The sloping front deck of a laser cutter overhangs its frame, and people lean on it. Two arms, one at each side tube, hold it up. Distances run forward from the front face of the tube's closed end; heights are from the floor.

- The plate that closes the tube is 76 wide and reaches from 622 to 738. The arm is welded to it.
- The deck's underside is level at 773 from 69 to 114 ahead, then falls forward at 11.5 degrees, with a bend of radius 40.
- The arm must bear under the deck to at least 250 ahead.
- A person may put 800 N on the front end of one arm.
- Quantity: 400 a year.

An upright plate is the simplest cantilever here, since its top edge can be cut to the deck's own line. I laser-cut it from 6 mm S235, with no folds. The top follows the deck: level at 773, round the 40 mm bend, then down the slope to a tip 279 mm out.

Bending grows toward the tube, so the plate deepens from 24 mm at the tip to about 125 where the level part of the deck begins; the root is 108. With 800 N at the tip the root sees 800 x 279 = 223 N m. Its section modulus is 6 x 108² / 6 = 11,700 mm³, so the stress is 19 MPa. That leaves plenty for the weld, which runs down both sides of the root. The root stays 4 mm inside the closing plate's height at top and bottom, so the weld has metal all round it.

CAD program (FreeCAD, mm):

```python
"""Deck arm. y runs rearward, with the front face of the tube's closed end at y = 79; z is the height from the floor."""

import math
import FreeCAD as App
import Part
from FreeCAD import Vector

STOUT = 2
SWEEP_R = 40
SIDE_TUBE_H = 120
FRAME_FRONT = 85
FRAME_TOP = 740
FRAME_LOW = FRAME_TOP - SIDE_TUBE_H
GUSSET_T = 6
DECK_ARM_Y = -200
DECK_Z = 775
DECK_BREAK = -35
CAP_Y = -305
CAP_Z = 720
DECK_SLOPE = math.atan2(DECK_Z - CAP_Z, DECK_BREAK - CAP_Y)


def outline(x, points):
    """A face across the x axis through (y, z) or (y, z, corner radius)."""
    corners = [Vector(x, p[0], p[1]) for p in points]
    bends = []
    for i, corner in enumerate(corners):
        if len(points[i]) < 3:
            bends.append([corner])
            continue
        radius = points[i][2]
        back = (corners[i - 1] - corner).normalize()
        ahead = (corners[(i + 1) % len(corners)] - corner).normalize()
        half = back.getAngle(ahead) / 2
        start = corner + back * (radius / math.tan(half))
        middle = corner + (back + ahead).normalize() * (radius / math.sin(half) - radius)
        end = corner + ahead * (radius / math.tan(half))
        bends.append([start, middle, end])
    edges = []
    for i, bend in enumerate(bends):
        edges.append(Part.LineSegment(bends[i - 1][-1], bend[0]).toShape())
        if len(bend) == 3:
            edges.append(Part.Arc(*bend).toShape())
    return Part.Face(Part.Wire(edges))


def on_deck(y, under=0):
    return y, DECK_Z - (DECK_BREAK - y) * math.tan(DECK_SLOPE) - under / math.cos(DECK_SLOPE)


root, under, tip = FRAME_FRONT - GUSSET_T, DECK_Z - STOUT, on_deck(DECK_ARM_Y, STOUT)
profile = outline(-GUSSET_T / 2, [
    (root, FRAME_LOW + 6),
    (root, FRAME_TOP - 6),
    (10, under, 4),
    (DECK_BREAK + STOUT * math.tan(DECK_SLOPE / 2), under, SWEEP_R),
    (*tip, 4),
    (DECK_ARM_Y, 715, 4),
])
arm = profile.extrude(Vector(GUSSET_T, 0, 0))

result = arm
Part.show(result)
```
